A camera looks down from a light welded steel frame that turns with a robot's gripper. This part is the frame's front cross-member, from which the camera hangs.

Measured from its middle, along its length:
- two struts, leaning 21° in the upright plane, with inner faces at ±220 mm;
- two 30 mm square booms that meet its rear face at ±80 mm;
- the camera, 220 x 60 x 100 mm and 1.4 kg, with two M6 threads, 13 mm deep, in its top at -170 and -30 mm.

The camera must come off without tools between it and the bar. Allow five times its weight for stops, and keep the sag under 0.1 mm. The frame counts against the robot's payload. The hall is damp. 300 a year.

Weight and stiffness both ask for thin-walled tube. A 30 x 30 x 1.2 mm section in S235 matches the booms' ends and welds to them directly. It is sawn to 440 mm, the gap between the struts, and weighs about 0.5 kg.

Five times 1.4 kg is 70 N. Taken at mid-span and with free ends, the worst case, the sag is 70 x 440³ / (48 x 210,000 x 18,000) = 0.03 mm.

The camera's screws go in from above. At -170 and -30 mm the lower wall has 6.6 mm holes, and the upper wall 11 mm holes that let an M6 cap head and its key through. The heads bear on the lower wall alone, so tightening them can't crush the tube.

The leaning struts leave two corners of each end uncovered, so the cut ends are dressed before welding. Left so, each of these corners would open into the tube by about 8 x 3 mm, and the damp would rust it from inside, where no paint reaches. They are filled with weld: 3 mm is too wide for a plain bead on a 1.2 mm wall, so a piece of 2.4 mm filler rod is laid in each corner and melted in. The frame is painted after welding.

The two 11 mm holes face upward and would let in water. Once the camera is on, a plastic plug for an 11 mm hole is pressed in over each screw; it is levered out from above when the camera has to come off. The camera's top and the screws' heads cover the lower holes.

The model, in build123d:

```python
"""Camera bar."""

from collections import namedtuple
from build123d import *

Holes = namedtuple("Holes", "kind plane points d depth through", defaults=[False])


def facing(way, at):
    """A plane that looks along "+Z", "-Y" and so on. Points on it are given by the two other coordinates, in the order x, y, z."""
    normal = Vector(*[float(axis == way[1]) for axis in "XYZ"])
    return Plane(normal * at, x_dir=(0, 1, 0) if way[1] == "X" else (1, 0, 0), z_dir=normal * (1 if way[0] == "+" else -1))


def mouths(holes, lift=0):
    """The place of each hole's mouth, z out of the metal."""
    hand = 1 if sum(holes.plane.y_dir) > 0 else -1
    return [holes.plane.location * Pos(a, b * hand, lift) for a, b in holes.points]


PITCH = {3: 0.5, 4: 0.7, 5: 0.8, 6: 1, 8: 1.25, 10: 1.5, 12: 1.75, 20: 2.5}
LEAD = 0.5  # lead-in chamfer of seats and shaft ends
TUBE = 30
TUBE_WALL = 1.2
TUBE_CORNER = 3
STRUT_X = 235
CROSSBAR_L = 2 * STRUT_X - TUBE  # the end corners that the struts leave open are filled with weld
CAMERA_X = -100
CAMERA_SCREWS = (-70, 70)
CAMERA_BOLTS = Holes("drill", facing("-Z", -TUBE / 2), [(CAMERA_X + x, 0) for x in CAMERA_SCREWS], 6.6, TUBE_WALL, True)
CAMERA_ACCESS = Holes("drill", facing("+Z", TUBE / 2), CAMERA_BOLTS.points, 11, TUBE_WALL, True)  # the screws bear on the lower wall; plastic plugs shut these holes


def chamfered(section):
    """A turned section as (radius, z), with its chamfers worked out."""
    corners, points = [Vector(c[0] / 2, c[1]) for c in section], []
    for k, corner in enumerate(corners):
        sides = (corners[k - 1], corners[(k + 1) % len(corners)])
        points += [corner + (side - corner).normalized() * section[k][2] for side in sides] if len(section[k]) > 2 else [corner]
    return [(p.X, p.Y) for p in points]


def turned(section, *holes):
    with BuildPart() as part:
        with BuildSketch(Plane.XZ):
            Polygon(*chamfered(section), align=None)
        revolve(axis=Axis.Z)
        cut(*holes)
    return part.part


def hole_section(h):
    point = lambda d, z: [(0, z - 0.18 * d), (d, z)]
    if h.kind == "sink":
        return [(0, -h.depth), (h.d, 0), (0, 0)]
    if h.kind == "bore":
        return [(0, -h.depth), (h.d, -h.depth), (h.d, -LEAD), (h.d + 2 * LEAD, 0), (0, 0)]
    if h.through or h.kind in ("seat", "recess"):
        floor = [(0, -h.depth)]
    elif h.kind in ("drill", "pin"):
        floor = point(h.d, -h.depth)[:1]
    else:
        core, beyond = pilot_of(h)
        floor = point(core, -h.depth - beyond) + [(core, -h.depth)]
    return floor + [(h.d, -h.depth), (h.d, 0), (0, 0)]


def pilot_of(h):
    """The drill that goes before a tap or a reamer, and how much deeper it goes."""
    return (round(h.d - PITCH[h.d] + 0.01, 1), 2 * PITCH[h.d]) if h.kind == "tap" else (h.d - 0.3, 1)


def cut(*sets):
    tools = [mouth * tool for holes in sets for tool in [turned(hole_section(holes))] for mouth in mouths(holes)]
    if tools:
        add(tools, mode=Mode.SUBTRACT)


def box_tube(length, width=TUBE, height=TUBE, wall=TUBE_WALL, corner=TUBE_CORNER):
    """Along x, about its middle."""
    with BuildPart() as part:
        with BuildSketch(Plane.YZ):
            RectangleRounded(width, height, corner)
            RectangleRounded(width - 2 * wall, height - 2 * wall, corner - wall, mode=Mode.SUBTRACT)
        extrude(amount=length / 2, both=True)
    return part.part


with BuildPart() as part:
    add(box_tube(CROSSBAR_L))
    cut(CAMERA_BOLTS, CAMERA_ACCESS)

result = part.part
```
